- Border round the door of a bench-top vacuum oven. It carries both door hinges and closes the front of the cabinet.
- Measured in mm from the centreline (x), the cabinet's front face (y) and the bench (z).
- Cabinet shell: 1.2 mm sheet, front edge at y 14, 330 wide, z 12 to 368, top corners R19.
- Door jamb: lines an opening 262 wide with its top at z 331, and ends against the back of this frame. Below z 69 a control panel fills the same width.
- Two hinge plates, 13 wide and 72 high, lie flat on the front at x -144. Their M4 screws are at z 74, 131, 267 and 324.
- Load: 80 N on the edge of the open door, 267 from the pins, plus a 3 kg door. With hinges 193 apart, the upper one is pulled forward with about 132 N.
- Hands brush past at every loading, so no sharp edges or corners.
- Yearly need: 400.

The front edge has to be round and also run round the cabinet's R19 corners. A press brake cannot fold a shape that curves both ways, so a laser-cut blank of 1.21 mm DC01 is drawn on simple tools, trimmed and pierced. It is powder coated after welding.

The edge radius is 11 mm outside, so the inside radius is about eight sheet thicknesses, which is gentle for drawing. With a depth of 14 mm, 3 mm of straight skirt remains to butt against the shell for welding.

Each post is 34 mm wide. The radius takes 11 mm of that and the rounded edge of the opening 0.5 mm, and the 22.5 mm left flat seats the 13 mm hinge plates.

The hinge holes are 5.4 mm, for M4 nuts pressed in from behind. The 132 N pull on the upper hinge then draws the nuts into the sheet. The jamb, welded on about 12 mm from the screws, holds the face back there. The holes are pierced after drawing, so the draw cannot shift them.

The frame is open at the bottom, where the control panel goes.

Hands pass the cut edge round the opening at every loading, and left square it would miss the brief. Its front corner is therefore rounded to 0.5 mm, up both posts and across the top, after the jamb is welded on and before coating. Behind the rounding, 0.7 mm of the sheet's thickness stays straight, next to the jamb.

CAD program (build123d, mm):

```python
"""Front frame."""

from build123d import *

T = 1.21
CLINCH_M4 = 5.4
WIDTH = 330
TOP = 368
BOTTOM = 12
ROOF_R, FRONT_R, FRAME_DEPTH = 19, 11, 14
OPENING = 262
OPENING_R = 1
EDGE_R = 0.5  # on the opening's cut edge, which hands pass
HEADER = 331
AXIS_Z = 199
PIN_X = -142
HINGE_Z = (AXIS_Z - 96.5, AXIS_Z + 96.5)
LEAF_X = -2
LEAF_PITCH = 57
LEAF_SCREWS = [(PIN_X + LEAF_X, z + s * LEAF_PITCH / 2) for z in HINGE_Z for s in (-1, 1)]


def across(y):
    """A sketch plane parallel to the front."""
    return Plane.XZ.offset(-y)


def pierced(plane, places, d, reach=3):
    """Round holes through the sheet that lies on the plane."""
    with BuildPart() as holes:
        with BuildSketch(plane), Locations(places):
            Circle(d / 2)
        extrude(amount=reach, both=True)
    return holes.part


def arch(width, bottom, top, radius):
    """An upright outline with two round top corners."""
    with BuildSketch() as outline:
        with Locations((0, (bottom + top) / 2)):
            Rectangle(width, top - bottom)
        fillet(outline.vertices().group_by(Axis.Y)[-1], radius)
    return outline.sketch


def frame_form(inset, depth=FRAME_DEPTH, bottom=BOTTOM):
    """The rounded front of the cabinet, less an inset."""
    with BuildPart() as form:
        with BuildSketch(across(depth)):
            add(arch(WIDTH - 2 * inset, bottom, TOP - inset, ROOF_R - inset))
        extrude(amount=depth - inset)
        fillet(form.faces().sort_by(Axis.Y)[0].edges().sort_by(Axis.Z)[1:], FRONT_R - inset)
    return form.part


with BuildPart() as frame:
    add(frame_form(0))
    add(frame_form(T), mode=Mode.SUBTRACT)
    with BuildSketch(across(T)):
        add(arch(OPENING, 0, HEADER + 0.3, OPENING_R))
    extrude(amount=T, mode=Mode.SUBTRACT)
    add(pierced(across(0), LEAF_SCREWS, CLINCH_M4), mode=Mode.SUBTRACT)
    # Front corner of the opening, rounded once the jamb is welded on
    front_edges = frame.faces().sort_by(Axis.Y)[0].edges()
    fillet([edge for edge in front_edges if abs(edge.center().X) < OPENING / 2 + 1 and edge.center().Z < HEADER + 1], EDGE_R)

result = frame.part
```
